One end cap is to serve two places on a tracked robot. On four fixed pivot posts, 25 mm in diameter, it keeps a swinging hub of 42 mm from sliding off, and presses lightly on a felt ring of the same outside diameter that keeps grit out. On two drive shafts of 30 mm it holds a sprocket whose 48 mm hub stands 0.5 mm past the shaft's end; the hub's keyways reach out to 37.5 mm and the keys must not creep out.

When the robot turns on the spot, the side push can reach about 600 N. Stones and mud rub past the outer face. Six per robot makes 300 a year.

A plain disc does both jobs if it is wide enough for the felt and narrow enough for the sprocket's hub. At 44 mm it covers the 42 mm felt and the 37.5 mm keyways, and stays inside the 48 mm hub.

One M8 countersunk screw in the middle holds it. The countersink is 4.5 mm deep, so a 7 mm disc leaves 2.5 mm of full hole beneath it. The side push of 600 N is small for an M8. With the head flush and a 1 mm chamfer round the rim, stones have nothing to catch.

It is turned from 6061 bar in one chucking and parted off, then hard anodised because the face is rubbed by grit.

The model, in CadQuery:

```python
"""Shaft cap."""

import cadquery as cq

CLEAR = {3: 3.4, 4: 4.5, 5: 5.5, 6: 6.6, 8: 9, 10: 11}  # ISO 273
SUNK_HEAD = 2.24  # ISO 10642, times the thread

d = 44
t = 7
m = 8

result = (
    cq.Workplane("XY")
    .circle(d / 2)
    .extrude(t)
    .faces(">Z")
    .edges()
    .chamfer(1)
    .faces(">Z")
    .workplane()
    .cskHole(CLEAR[m], SUNK_HEAD * m, 90)
)
```
